- Joins a robot's turntable plate to the geared race of its slewing ring, and passes on 1,000 kg and up to 400 N m.
- Datum: the top face and axis of the geared race.
- Race: 330.2 mm bore, 411 mm over the teeth, twelve M10 threads on a 364 mm circle. A fixed inner race lies 5 mm below the datum.
- Turntable plate: lies flat on this part, at most 12 mm above the datum. It has eight M6 screws on a 306 mm circle and two 6 mm dowels, opposite each other on that circle, each midway between two screws.
- A bowl-shaped camera well hangs through the middle. It is 198 mm outside at 10 mm above the datum, and narrower below.
- A home switch looks up at radius 116 mm and 215° anticlockwise from ahead, its face 10.5 mm below the datum. It needs a steel target above it when the turntable stands at 32°.
- Keep it light. 1,500 a year.

The load passes straight down from plate to race, so aluminium is strong enough and saves weight. The ring is 10 mm thick, 396 mm outside and 214 inside, which clears the camera well by 8 mm all round.

A 3 mm spigot of 330.1 mm centres it in the race and stays 2 mm above the fixed one. Both faces and the spigot are turned from a laser-cut blank, so the table runs true.

The plate lies flat on top, so the twelve M10 screws are countersunk. The eight M6 threads run through spigot and ring, 13 mm in all. The dowels carry the torque: 400 / (2 × 0.153) = 1.3 kN each, about 20 MPa on the aluminium over 11 mm. A ninth M6 thread, at radius 116, takes a steel screw whose head is the home target. Anodised.

The model, in CadQuery:

```python
"""Hub ring. Faced on both sides; its spigot centres it in the geared race"""

import math
import cadquery as cq

TABLE_TURN = 32
TABLE_SCREWS = 8
TABLE_SCREW_R = 153
HUB_IN, HUB_OUT, HUB_T, HUB_SPIGOT = 107, 198, 10, 3
DOWEL_D = 6
DOWEL_ANGLE = 22.5
DOWEL_SEAT = DOWEL_D - 0.02
BALL_R = 165
RING_BOLTS = 12
OUTER_BOLT_R = 182
HOME_R, HOME_ANGLE = 116, 215
CLEAR = {3: 3.4, 4: 4.5, 5: 5.5, 6: 6.6, 8: 9, 10: 11, 12: 12.5, 16: 16.5}  # clearance holes, ISO 273 to M10; the last two aren't used here


def polar(r, angle, centre=(0, 0)):
    return (centre[0] + r * math.cos(math.radians(angle)), centre[1] + r * math.sin(math.radians(angle)))


def circle_of(r, count, start=0, centre=(0, 0)):
    return [polar(r, start + 360 * k / count, centre) for k in range(count)]


def sink_d(thread):
    """The countersink for an ISO 10642 head."""
    return 2.24 * thread


def turned(profile):
    """A revolve about z of corners given as (diameter, z)."""
    return (
        cq.Workplane("XZ")
        .polyline([(d / 2, z) for d, z in profile])
        .close()
        .revolve(360, (0, 0, 0), (0, 1, 0))
    )


def dowels():
    return circle_of(TABLE_SCREW_R, 2, DOWEL_ANGLE)


RACE_BORE = 2 * BALL_R + 0.2
HUB_PROFILE = [(RACE_BORE - 1.1, -HUB_SPIGOT), (RACE_BORE - 0.1, 0.5 - HUB_SPIGOT), (RACE_BORE - 0.1, 0), (2 * HUB_OUT, 0), (2 * HUB_OUT, HUB_T)]

result = (
    turned([(2 * HUB_IN, -HUB_SPIGOT), *HUB_PROFILE, (2 * HUB_IN, HUB_T)])
    .faces(">Z")
    .workplane(origin=(0, 0, HUB_T))
    .pushPoints(circle_of(OUTER_BOLT_R, RING_BOLTS))
    .cskHole(CLEAR[10], sink_d(10), 90)
    .pushPoints([*circle_of(TABLE_SCREW_R, TABLE_SCREWS), polar(HOME_R, HOME_ANGLE - TABLE_TURN)])
    .hole(6)
    .pushPoints(dowels())
    .hole(DOWEL_SEAT)
)
```
